This is the first segment of a prosthetic finger: it covers the motor and carries the middle joint. Yearly need: 500, for index and middle finger. Datum: knuckle pivot; y to the back, z along the finger.

- Root: a flat plate at z = 3.2, with M2 screws at x = ±4.2, y = 5.2. The gearmotor, 10 mm thick, stands on it to z = 38.2 at y = 15, in a ring 11.8 mm wide up to z = 7. Two thin wires run to its far end. A wheel on the knuckle pivot, 4 mm wide, reaches up between the screws to just under z = 6. When the finger is shut, the knuckle stops this segment on its palm face, at y = 2.7 from z = 3.2 to 5.4.
- Middle joint: a 3 mm pin at y = 13, z = 45. The fingertip's fork has 12.2 mm between its cheeks and bends up to 103°. A 1.5 mm cross pin in it circles 5.2 mm from the joint, held in ribs 3.8 mm wide that leave only 9 mm between the cheeks.
- A cord, 0.7 mm, the finger's tendon, comes from the knuckle on the palm side in two strands and passes a roller on a 1 mm pin at y = 7, z = 35.5. A 2.2 mm return spring hooks on a 0.8 mm pin at y = 16.5, z = 50.5.

314 N can push toward the back at z = 15. A glove covers it.

Channels for motor, wires, cord and spring cross inside one small body, and a mould for 500 a year would need many slides. Sintered PA12 forms them all without tools.

A tube of 6.5 mm radius leaves 1.3 mm of wall round the motor's room, which has 0.2 mm of play. A ridge along the palm side covers wires and cord; the cord enters over a long, rounded lip so that it doesn't chafe.

At the root a collar 14.6 mm wide stands on the plate. The 314 N tips it about its rear edge, 17 mm behind the screws: 314 × 11.8 / 17.1 = 220 N, or 110 N a screw, which the 3.2 mm thick tabs under the heads take.

The rounded head is 11.8 mm wide and fills the fork with 0.2 mm on each side. It is hollowed for the cross pin's path, the roller and the spring, but an eye keeps 1.5 mm of nylon round the joint pin. Pin holes are printed 0.05 mm small and drilled in a jig.

The part in build123d (millimetres):

```python
"""Motor housing."""

from collections import namedtuple
from math import acos, atan2, cos, degrees, hypot, radians, sin, tan
from build123d import *

X, Y, Z = Vector(1, 0, 0), Vector(0, 1, 0), Vector(0, 0, 1)
SIDES = (1, -1)
PITCH = {1.6: 0.35, 2: 0.4, 2.5: 0.45, 3: 0.5, 4: 0.7, 5: 0.8, 6: 0.5, 11: 0.5, 16: 1.5}  # M6, on the motors, M11 and M16 are fine threads
SEGMENT = {6: 45, 5: 42, 2: 38}  # knuckle to middle joint, by digit size
MOTOR_LENGTH, END_ROOM, TAG_ROOM = {6: 35, 5: 35, 2: 29}, 0.5, 1.4
HALF = 7.3
MOTOR_Y = 15
MOTOR_D = 10
SEAM = (2, 3.2)
SPIGOT_R = 5.9
SPIGOT_Z = 7
COLLAR_Z = 9
TAB_Y = 2.7
TAB_Z = 6.4
HOUSING_SCREW = (4.2, 5.2)
TUBE_R, RIDGE_Y, RIDGE_HALF, JOINT_Y, HEAD_HALF, HEAD_R = 6.5, 6.9, 2.8, 13, 5.9, 8.1
JOINT_PIN_D = 3
CROSS_PIN_D = 1.5
WIRE_PIN_D = 1
ROLLER_AT = (-6, -9.5)
ROLLER_L = 3.6
LUG_HALF = 4
SPRING_ROOT = (3.5, 5.5)
SPRING_PIN_D = 0.8
SLOT_HALF = 1.4
EYE_R, EYE_HALF = 3.05, 5.3  # the housing's eye round the joint pin
TENDON_D = 0.7
TENDON_PIN = (-2.6, 4.5)
TENDON_HALF = 1.7
RIB_HALF = 4.5
RIB_R = 1.9
FORK_R = 5.9
THUMB_BEND, THUMB_PINS = 12, [(-1.4, 3.8), (2.8, 4.2)]
THUMB_RIB = 4.7  # the cheeks' ribs reach this far past the joint pin


def spot(frame, *p):
    return (frame * Pos(*p)).position


def facing(at, direction):
    """A place whose z points that way."""
    return Plane(at, z_dir=direction).location


def polar(r, angle):
    return r * cos(radians(angle)), r * sin(radians(angle))


def outline(corners):
    """A face through corners (x, y), or (x, y, radius) where they are rounded."""
    ends = []
    for before, here, after in zip([corners[-1], *corners], corners, [*corners[1:], corners[0]]):
        p = Vector(here[:2])
        if len(here) == 2:
            ends.append([p])
            continue
        a, b = (Vector(before[:2]) - p).normalized(), (Vector(after[:2]) - p).normalized()
        half = acos(a.dot(b)) / 2
        ends.append([p + a * (here[2] / tan(half)), p + (a + b).normalized() * (here[2] / sin(half) - here[2]), p + b * (here[2] / tan(half))])
    edges = []
    for here, after in zip(ends, [*ends[1:], ends[0]]):
        edges += [Edge.make_three_point_arc(*here)] if len(here) == 3 else []
        edges += [Edge.make_line(here[-1], after[0])] if (here[-1] - after[0]).length > 1e-5 else []
    return Face(Wire(edges))


def rect(x0, x1, y0, y1, *radius):
    return outline([(x0, y0, *radius), (x1, y0, *radius), (x1, y1, *radius), (x0, y1, *radius)])


def disc(r, x=0, y=0):
    return Face(Wire.make_circle(r, Plane((x, y, 0))))


def mirrored(right):
    """The corners of a right half, followed by those of the left."""
    return [*right, *((-c[0], *c[1:]) for c in reversed(right) if c[0])]


def along_x(face, x0, x1, mode=Mode.ADD):
    extrude(Plane.YZ.offset(x0) * face, x1 - x0, dir=X, mode=mode)


def along_z(face, z0, z1, mode=Mode.ADD):
    extrude(Plane.XY.offset(z0) * face, z1 - z0, dir=Z, mode=mode)


def both_sides(face, x0, x1, mode=Mode.ADD):
    along_x(face, x0, x1, mode)
    along_x(face, -x1, -x0, mode)


CUT = Mode.SUBTRACT
Bore = namedtuple("Bore", "at way d depth kind mouth blind", defaults=("drill", 0, False))


def drill_depth(hole):
    return hole.depth + (2 * PITCH[hole.d] if hole.kind == "tap" and hole.blind else 0)


def bore(holes):
    for h in holes:
        r, core = h.d / 2, (h.d - PITCH[h.d]) / 2 if h.kind == "tap" else h.d / 2
        mouth = [(h.mouth / 2, 0), (r, h.mouth / 2 - r)] if h.mouth else [(r, 0)]
        below = [(core, h.depth), (core, drill_depth(h))] if h.kind == "tap" and h.blind else []
        end = drill_depth(h) + 0.6 * core * h.blind
        section = facing(h.at, h.way) * (Plane.XZ * outline([(0, 0), *mouth, (r, h.depth), *below, (0, end)]))
        revolve(section, Axis(h.at, h.way), mode=CUT)


def arc_slot(r, width, first, last):
    """A slot with round ends, about the origin, from one angle up to another."""
    middle, out = (first + last) / 2, width / 2
    end = lambda a, s: Vector(polar(r, a)) + Vector(polar(out, a + 90 * s))
    return Face(Wire([*(Edge.make_three_point_arc(*(polar(r + s * out, a) for a in (first, middle, last))) for s in SIDES),
                      *(Edge.make_three_point_arc(polar(r + out, a), end(a, s), polar(r - out, a)) for a, s in zip((last, first), SIDES))]))


def collar_section(y0, *radius):
    return outline(mirrored([(HALF, y0, *radius), (HALF, MOTOR_Y + HALF, HALF)]))


def sintered(holes):
    """Holes as they leave the printer, a little small. A jig drills them to size."""
    return [h._replace(d=h.d - 0.05) for h in holes]


def pin_holes(p, d, half):
    """A long, thin hole across a digit, drilled from both sides."""
    return [Bore((s * half, *p), -X * s, d, half + 0.2) for s in SIDES]


def housing_pins(size, thumb):
    pins = [(tuple(spot(Rot(THUMB_BEND, 0, 0), 0, *p))[1:], CROSS_PIN_D) for p in THUMB_PINS] if thumb else [(ROLLER_AT, WIRE_PIN_D), (SPRING_ROOT, SPRING_PIN_D)]
    return [Bore((HALF, JOINT_Y, SEGMENT[size]), -X, JOINT_PIN_D + 0.1, 2 * HALF),
            *(h for (y, z), d in pins for h in pin_holes((JOINT_Y + y, SEGMENT[size] + z), d, 5))]


size = 6
thumb = False

length, bore_r = SEGMENT[size], MOTOR_D / 2 + 0.2
joint = Pos(JOINT_Y, length)
with BuildPart() as housing:
    # Tube with its domed head, and the ridge over the tendon's channel
    with BuildSketch(Plane.XZ.offset(-MOTOR_Y)):
        add(rect(0, TUBE_R, SEAM[1], length - 1))
        add(Face(Wire([Edge.make_ellipse(8, TUBE_R, Plane((0, length - 1, 0), Y, Z))])) & rect(0, 9, length - 1, length + 9))
    revolve(axis=Axis((0, MOTOR_Y, 0), Z))
    # The head fills the fork in every position
    revolve(Pos(0, JOINT_Y, length) * Rot(15, 0, 0) * outline(mirrored([(HEAD_HALF - 0.1, 0), (HEAD_HALF - 0.1, HEAD_R, 4.6)])), Axis((0, JOINT_Y, length), X), 160 if thumb else 125)
    along_z(outline(mirrored([(RIDGE_HALF, RIDGE_Y, 1.5), (5.3, 11.1), (5.3, 12.5)])), SEAM[1], length - 2)
    # Collar and screw tab
    along_z(collar_section(TAB_Y, 1.6), SEAM[1], COLLAR_Z)
    along_x(outline([(TAB_Y - 0.5, TAB_Z), (RIDGE_Y, COLLAR_Z), (TAB_Y - 0.5, COLLAR_Z)]), -9, 9, CUT)
    along_z(rect(-9, 9, MOTOR_Y + 2, 30) - disc(HALF - 0.3, 0, MOTOR_Y), 5.8, 6.6, CUT)
    for s in SIDES:
        bore([Bore((s * HOUSING_SCREW[0], HOUSING_SCREW[1], COLLAR_Z), -Z, 4.1, COLLAR_Z - TAB_Z, "flat"), Bore((s * HOUSING_SCREW[0], HOUSING_SCREW[1], TAB_Z), -Z, 2.2, TAB_Z - SEAM[1])])
    both_sides(joint * outline([(-9, -7.2), (FORK_R + 0.3, -7.2, 6), (FORK_R + 0.3, 9), (-9, 9)]), HEAD_HALF, 9, CUT)
    # Rooms for gearmotor, wires, tendon, the ring in which the gearmotor stands, and the wheel
    end, room = SEAM[1] + MOTOR_LENGTH[size], disc(bore_r, 0, MOTOR_Y) + outline(mirrored([(2, 8.1), (3.4, 9.6), (3.4, 12)]))
    along_z(room, SEAM[1], end + END_ROOM, CUT)
    along_z(room & rect(-3.4, 3.4, 0, MOTOR_Y), end, end + TAG_ROOM, CUT)
    along_z(disc(SPIGOT_R + 0.2, 0, MOTOR_Y) + outline(mirrored([(6, 8.3), (6, 10.3), (4, 13)])), SEAM[1], SPIGOT_Z + 0.8, CUT)
    along_x(outline([(2, 3), (2, 6.3), (6.4, 6.7), (7.4, 7.6, 2), (8.1, 10.6, 12), (8.1, 13), (11, 13), (11, 3)]), -2, 2, CUT)  # the tendon runs in over a long, round lip
    along_x(rect(2, 9, 3, 6.3), -2.3, 2.3, CUT)
    bore([Bore((0, MOTOR_Y + TUBE_R, 0.55 * length), -Y, 1.4, 0.2, "flat")])
    if thumb:  # a tongue that is pinned in the fork
        along_x(joint * rect(-9, -4.6, -2, 9), -9, 9, CUT)
        both_sides(joint * rect(-9, 9, -THUMB_RIB - 0.2, 9), RIB_HALF - 0.2, 9, CUT)
    else:
        along_x(joint * outline([(-9, -6.5), (-6.1, -6.5), (-4, -5), (-4, 3.3), (-9, 3.3)]), -9, 9, CUT)
        # Room for the fork's cross pin, its ribs and the tendon's turns, from past straight to past shut
        r, at = hypot(*TENDON_PIN), degrees(atan2(*TENDON_PIN[::-1]))
        swept = lambda width: joint * arc_slot(r, width, at - 7, at + 103)
        along_x(swept(CROSS_PIN_D + 0.5), -9, 9, CUT)
        along_x(swept(CROSS_PIN_D + 2 * TENDON_D + 0.4) + joint * outline([polar(r, at - 12), polar(9.5, at - 12), polar(12, 150), (-9, -5), polar(r, 225)]), -TENDON_HALF, TENDON_HALF, CUT)
        both_sides(swept(2 * RIB_R + 0.4) + joint * outline([polar(r - 1, at - 30), polar(10, at - 30), polar(13, 150), (-9, -6.5), polar(7.5, 240), polar(r, 220), polar(r, 160)]), RIB_HALF - 0.2, 9, CUT)
        both_sides(joint * outline([(-4, -13), (-4, -7.2), (-7.8, -7.6, 1.5), (-7.8, -11.2, 1.5)]), ROLLER_L / 2 + 0.2, LUG_HALF)
        along_x(joint * rect(-9, -4, -12.5, -4), -ROLLER_L / 2 - 0.2, ROLLER_L / 2 + 0.2, CUT)
        along_x(joint * outline([(6.5, 9), (6.5, 2.9), (0, 2.1), (-6, 0.7), (-6, 9)]), -SLOT_HALF, SLOT_HALF, CUT)
        along_x(joint * disc(EYE_R), -EYE_HALF, EYE_HALF)  # 1.5 mm of wall between the pin and the rooms of spring, tendon and motor
    bore(sintered(housing_pins(size, thumb)))

result = housing.part
```
